Both ends of the grab's hydraulic cylinders swing on pins, and each eye needs a bearing lining. The eye is steel, bored to 42 and 86 long. It hangs between two plates 90 apart. The pin is hardened, 34.95 in diameter, fixed in the plates, and brings grease to the middle of the eye.

The cylinder pushes with up to 50 kN while the eye turns slowly, back and forth, ten times an hour. Waste dust and water get everywhere. The lining must stay put in the eye and be replaceable with a press. Cranes: twelve a year, with 144 eyes between them.

Slow swinging under a high load, with grease and dirt, suits phosphor bronze on a hardened pin. The bush is turned from bar.

It is 84 long, 1 short of the eye at each end, so it never rubs on the plates. Over that length the pressure is 50,000/(35 × 84) = 17 MPa.

The outside is 42.08, which holds it in the 42 bore by a press fit. Pressing closes the inside by about as much, so it is turned to 35.15 and ends near 35.07. That leaves some 0.12 of play on the pin for grease.

The wall comes to about 3.5. Chamfers of 0.5 lead the bush into the eye and the pin into the bush.

The part in CadQuery (millimetres):

```python
"""Eye bush."""

import cadquery as cq

CYLINDER_PIN_D = 35
EYE_L = 86
EYE_BORE = 42

d = EYE_BORE + 0.08
bore = CYLINDER_PIN_D + 0.15
length = EYE_L - 2
edge = 0.5

ring = (
    cq.Workplane("XY")
    .circle(d / 2)
    .circle(bore / 2)
    .extrude(length)
    .faces("|Z")
    .edges()
    .chamfer(edge)
)

result = ring
```
